Each leg of a 25 kg drone ends in a carbon tube, 30 mm outside and 28 mm inside, that leans 26.5° from upright and needs an end that grips and cushions. The centre of the tube's end must stand 20.5 mm above level ground. A bad landing puts 244 N on one leg, on concrete, gravel or wet grass, and the craft may touch down tilted. The part must stay on when the leg is dragged, and keep water and grit out of the tube. We need 200 a year.

A ball end touches the ground in the same way at any tilt, so the foot ends in a dome of 15.5 mm radius centred on the leg's axis. A short neck of 5.55 mm puts the tube's end at the height asked: 5.55 × cos 26.5° + 15.5 = 20.5 mm.

EPDM stands up to weather and wet ground. I have the foot pressed in a two-part mould that parts at the shoulder, where a line does no harm.

A plug 27.9 mm across and 14 mm long goes into the 28 mm bore and is bonded there. The 31 mm shoulder covers the tube's cut edge and takes the landing load straight from it. The plug is hollow from above, with walls of about 3.5 mm, which saves rubber. The hollow narrows downward so that the core pulls out, and 11.5 mm of solid rubber remains under it as the cushion.

CAD program (FreeCAD, mm):

```python
"""Foot. The plug points to +z, into the leg."""

from math import cos, radians, sqrt
import FreeCAD as App
import Part
from FreeCAD import Vector

ARM_Z = 565                      # arm axes over the floor; the body's heights count from here
PLATE_T = 1.5
ROOM_H = 65
ROOM_Z = ROOM_H / 2
SKIN_Z = ROOM_Z + PLATE_T
LEG_PLATE_T = 4
LEG_ANGLE = 26.5
LEG_D, LEG_WALL, LEG_L = 30, 1, 553
LEG_SEAT = 13
FOOT_D, FOOT_PLUG_L = 31, 14
FOOT_NECK = (ARM_Z - SKIN_Z - LEG_PLATE_T - FOOT_D / 2) / cos(radians(LEG_ANGLE)) - LEG_SEAT - LEG_L

plug, hollow = LEG_D / 2 - LEG_WALL - 0.05, 10.5
points = [Vector(x, 0, z) for x, z in [
    (0, -FOOT_NECK - 4), (hollow - 4, -FOOT_NECK - 4), (hollow - 0.5, -FOOT_NECK), (hollow, FOOT_PLUG_L), (plug - 1, FOOT_PLUG_L), (plug, FOOT_PLUG_L - 2),
    (plug, 0), (FOOT_D / 2, 0), (FOOT_D / 2, -FOOT_NECK)]]
bottom = Vector(0, 0, -FOOT_NECK - FOOT_D / 2)
middle = Vector(FOOT_D / 2 / sqrt(2), 0, -FOOT_NECK - FOOT_D / 2 / sqrt(2))

edges = Part.makePolygon(points).Edges
edges.append(Part.Arc(points[-1], middle, bottom).toShape())
edges.append(Part.LineSegment(bottom, points[0]).toShape())
profile = Part.Face(Part.Wire(edges))
foot = profile.revolve(Vector(0, 0, 0), Vector(0, 0, 1), 360)

result = foot
Part.show(result)
```
